Each of 6,000 motors a year has to show its type, current and serial number where a fitter can read them beside the cable. The place is the flat painted back of a cast cap, where three screw recesses leave a clear circle 66 mm across; it reaches 90 °C and sees oil mist and wiping.

A rectangle of 42 x 20 mm gives room for a few lines of text. At 46.5 mm over its corners it stays well inside the clear circle, so no edge hangs over a screw recess.

Paper would soak up oil, so the label is self-adhesive PET film, 0.1 mm thick. A film that thin lies close to the paint and gives a cloth little edge to catch. The corners have a 1.5 mm radius, because sharp ones lift first.

The outline is a simple closed shape, so a steel-rule die cuts it from printed film at little tooling cost.

The part in CadQuery (millimetres):

```python
"""Label."""

import cadquery as cq

LABEL_L, LABEL_W, LABEL_T, LABEL_R = 42, 20, 0.1, 1.5

result = (
    cq.Workplane("XY")
    .rect(LABEL_W, LABEL_L)
    .extrude(LABEL_T)
    .edges("|Z")
    .fillet(LABEL_R)
)
```
